- Carries a soldering robot's turning tool shaft up and down by 100 mm, in front of an upright plate.
- Datum: slide's mid height; x right from the plate's middle; z out from the plate.
- Guide: rail at x 12. Two blocks, 27 wide, 18 above and below datum, face at z 13, each with M3 threads 15 high x 20 across, 3.6 deep.
- Belt: 10 wide, along x -9; its clamp has two M3 screws, 16 apart, at z 18.5.
- Idler flange: 22 diameter, x -18.9, 32 below datum in overtravel.
- Shaft: x -24, z 83, in two 6002 bearings (32 x 9), sprung from above.
- Top, M3: motor plate, 32 square round the shaft; sensor bracket, x -36 and -12, z 36; flag, x 39.8, z 9.
- Shaft's motor: 42 square, x 24.3, z 83, hangs from its plate to 10 below datum.
- Underside: dog's M3 pivot, x -24, z 49; 3 mm pins 8.2 each side, z 40.2.
- Front: cable grip, M3, x -40, 12 up.
- Room: x ±48, z 132.
- Load: 125 N sideways, 379 below. 150 yearly.

Guide and shaft must stay parallel while 125 N pulls 379 mm below, so carriage and bearing housing are one block of 6061, 89 x 101 x 60 mm, milled and anodised.

Both bearings sit in one 32 mm bore, cut from the top in one pass, so they share an axis. It ends on a 4 mm shoulder with a 27 mm opening. The bearings' middles stand 45.5 mm apart, and the upper one stops 1.5 mm below the top, which leaves room for its spring. A 42 mm square boss gives the bore 5 mm of wall.

The guide blocks lie in a 36 mm wide recess. Their screws pass through 22 mm of metal, so M3 x 25 engages 3 mm of the 3.6 mm threads.

A rib at x -9 takes the belt clamp. The idler's flange reaches 1.1 mm past that face, so the rib's foot is notched 3 mm deep and 5 mm high; without the notch the two would meet in overtravel.

The model, in CadQuery:

```python
"""Z slide. The Z carriage, which is also the housing of the R bearings"""

from math import asin, cos, degrees, radians, sin
import cadquery as cq

BOTH = (-1, 1)


def pair(half, middle=0):
    return middle - half, middle + half


def grid(xs, ys):
    """Every point with these coordinates."""
    return [(x, y) for x in xs for y in ys]


def polar(radius, angle):
    """Across and up, at this angle from upright."""
    return radius * sin(radians(angle)), radius * cos(radians(angle))


PITCH = {3: 0.5}
CLEAR = {3: 3.4}
TIGHT = {3: 2.98}  # seats for pressed dowels
MGN12 = dict(block=(27, 13, 34.7), pattern=(7.5, 10))
FLAG_SCREW = 5.3
SHAFT_X = -24
SHAFT_Z = 83
Z_RAIL_X = 12
SLIDE_H = 60
Z_BLOCKS = pair(18)
SLIDE_FRONT, SLIDE_RIB_X, SLIDE_RELIEF, BOSS = 35, -9, 26, 21
RIB_NOTCH_W, RIB_NOTCH_H, RIB_NOTCH_Z = 3, 5, 20  # clears the idler's flanges with the lower buffers squeezed flat
SLIDE_SCREWS = [
    spot for y in Z_BLOCKS for spot in grid(pair(MGN12["pattern"][1], Z_RAIL_X), pair(MGN12["pattern"][0], y))
]
Z_JAW_SCREWS = [(y, 18.5) for y in pair(8)]
Z_FLAG = (34.5, 9)
SLIDE_GRIP = (-40, 12)
R_BORE = 32
R_SEAT_Z = -26
R_SHOULDER = 27
R_PLATE_SCREWS = grid(pair(16, SHAFT_X), pair(16, SHAFT_Z))
R_BRACKET_SCREWS = [(x, SHAFT_Z - 47) for x in pair(12, SHAFT_X)]
DOG_W = 4
DOG_SWING = 26
DOG_PIN_R = 12
DOG_Z = SHAFT_Z - 34
DOG_PINS = [polar(DOG_PIN_R, s * (DOG_SWING + degrees(asin((DOG_W + 3) / 2 / DOG_PIN_R)))) for s in BOTH]


def turned(place, spots, profile):
    """Revolves a profile of (diameter, depth), once at each spot of the workplane."""
    tool = (
        cq.Workplane("XZ")
        .polyline([(d / 2, depth) for d, depth in profile])
        .close()
        .revolve(360, (0, 0, 0), (0, 1, 0))
        .val()
    )
    return place.pushPoints(spots).eachpoint(lambda at: tool.moved(at), useLocalCoordinates=True)


def tap(place, spots, d, depth):
    """Blind threads, their core drilled three pitches deeper."""
    core, floor = d - PITCH[d], depth + 3 * PITCH[d]
    return turned(place, spots, [(0, 0), (d, 0), (d, depth), (core, depth), (core, floor), (0, floor + 0.3 * core)])


top, seat, (left, right) = SLIDE_H / 2, MGN12["block"][1], pair(BOSS, SHAFT_X)

# workplanes on the piece, each facing into it
upper = cq.Workplane("XZ", origin=(0, top, 0))  # (x, z)
lower = cq.Workplane("ZX", origin=(0, -top, 0))  # (z, x)
rib = cq.Workplane("YZ", origin=(SLIDE_RIB_X, 0, 0))  # (y, z)
boss = cq.Workplane("YX", origin=(0, 0, SHAFT_Z + BOSS))  # (y, x)

slide = (
    cq.Workplane("XZ", origin=(0, top, 0))
    .polyline([
        (SLIDE_RIB_X, 3), (right, 3), (right, seat), (33, seat), (33, 3), (44, 3), (44, SLIDE_FRONT), (right, SLIDE_FRONT),
        (right, SHAFT_Z + BOSS), (left, SHAFT_Z + BOSS), (left, SLIDE_RELIEF), (SLIDE_RIB_X, SLIDE_RELIEF),
    ])
    .close()
    .extrude(SLIDE_H)
    .edges("|Y and >Z")
    .fillet(3)
)

notch = (
    cq.Workplane("XY")
    .box(SLIDE_RIB_X + RIB_NOTCH_W - left, RIB_NOTCH_H, 2 * RIB_NOTCH_Z, centered=(False, False, True))
    .edges("|Y")
    .fillet(RIB_NOTCH_W)
    .translate((left, -top, 0))
)
slide = slide.cut(notch)

bearing_depth = top - R_SEAT_Z
slide = slide.cut(turned(upper, [(SHAFT_X, SHAFT_Z)], [
    (0, 0), (R_BORE + 1, 0), (R_BORE, 0.5), (R_BORE, bearing_depth),
    (R_SHOULDER, bearing_depth), (R_SHOULDER, SLIDE_H), (0, SLIDE_H),
]))
slide = slide.cut(tap(upper, R_PLATE_SCREWS + R_BRACKET_SCREWS, 3, 8))
slide = slide.cut(tap(upper, [(Z_FLAG[0] + FLAG_SCREW, Z_FLAG[1])], 3, 6))
slide = slide.cut(
    cq.Workplane("XY", origin=(0, 0, seat)).pushPoints(SLIDE_SCREWS).circle(CLEAR[3] / 2).extrude(SLIDE_FRONT - seat)
)
slide = slide.cut(tap(rib, Z_JAW_SCREWS, 3, 6))
slide = slide.cut(tap(boss, [(SLIDE_GRIP[1], SLIDE_GRIP[0])], 3, 7))
slide = slide.cut(tap(lower, [(DOG_Z, SHAFT_X)], 3, 7))

pin, mouth = TIGHT[3], 3.6
slide = slide.cut(turned(
    lower,
    [(DOG_Z - up, SHAFT_X + across) for across, up in DOG_PINS],
    [(0, 0), (mouth, 0), (pin, (mouth - pin) / 2), (pin, 8), (0, 8 + 0.3 * pin)],
))

result = slide
```
